- One of three sliding arms, 120 degrees apart, that press wheels on the work in a lathe's steady rest.
- Datum: the wheel's axle; inward is toward the spindle axis.
- Wheel: 76 mm across, its middle 15 mm in front of the arm. Its axle is an M8 countersunk screw from behind, with a head 17.9 mm across.
- The arm's back slides on a flat bracket 61 mm wide, so nothing may stand out from it.
- Two necks of 10.3 mm guide it, fixed 342 and 394 mm from the spindle axis. Each has a 22 mm flange in front of the arm.
- The axle must travel from 58 to 248 mm from the spindle axis.
- Two guard rods, 6 mm thick, are welded on beside the wheel, 31 mm inward and 30.5 to each side.
- Load: 500 N outward on the wheel.
- 1,500 a year.

A flat plate with one long slot gives both guidance and travel. The slot is 10.5 wide, with its end centres 53 and 339 mm from the axle. Less the 52 mm between the necks, that leaves 234 mm of travel where 190 is needed. Starting at 53 keeps the 22 mm flange about 4 mm from the tyre when the arm is right back.

The plate is 8 mm S235. The wheel's offset bends it with 500 × 19 mm = 9.5 N m, and the tip moves about 0.9 mm when fully in. At 6 mm thick it would move 1.9.

Laser cutting also makes a round cradle at each front corner, which places the guard rod and gives the weld its length. Between them the tip is hollowed to a 55 mm radius. The countersink sinks the axle's head 0.2 mm below the back. Powder coat follows welding, with the slot masked.

The part in CadQuery (millimetres):

```python
"""Arm. The origin is the axle, on the back; the tail points along x."""

import cadquery as cq

ARM_W, ARM_T, ARM_TAIL = 61, 8, 373
SLOT_FROM, SLOT_TO, SLOT_W = 53, 339, 10.5  # centres of its ends, width
TIP, TIP_R = 23, 55  # the hollow between the pins
PIN_D = 6
PIN_X = -31
PINS = [(PIN_X, side * ARM_W / 2) for side in (-1, 1)]
HORN_R, HORN_BACK, HORN_BLEND = 5, 4.5, 6  # each corner swells into a cradle for its pin
BORE = 8.2
AXLE_HEAD = 17.9
AXLE_SUNK = 0.2
COUNTERSINK = AXLE_HEAD + 2 * AXLE_SUNK

horns = (
    cq.Workplane("XY")
    .pushPoints([(x + HORN_BACK, y) for x, y in PINS])
    .circle(HORN_R)
    .extrude(ARM_T)
)

arm = (
    cq.Workplane("XY")
    .moveTo(PIN_X, -ARM_W / 2)
    .lineTo(ARM_TAIL - ARM_W / 2, -ARM_W / 2)
    .threePointArc((ARM_TAIL, 0), (ARM_TAIL - ARM_W / 2, ARM_W / 2))
    .lineTo(PIN_X, ARM_W / 2)
    .close()
    .extrude(ARM_T)
    .union(horns)
    .edges("|Z")
    .filter(lambda e: PIN_X + HORN_R < e.Center().x < 0)
    .fillet(HORN_BLEND)
)

tip = cq.Workplane("XY").center(-TIP - TIP_R, 0).circle(TIP_R).extrude(ARM_T)
pins = cq.Workplane("XY").pushPoints(PINS).circle(PIN_D / 2).extrude(ARM_T)
slot = (
    cq.Workplane("XY")
    .center((SLOT_FROM + SLOT_TO) / 2, 0)
    .slot2D(SLOT_TO - SLOT_FROM + SLOT_W, SLOT_W)
    .extrude(ARM_T)
)

result = (
    arm.cut(tip)
    .cut(pins)
    .cut(slot)
    .copyWorkplane(cq.Workplane("YX"))
    .pushPoints([(0, 0)])
    .cskHole(BORE, COUNTERSINK, 90)
)
```
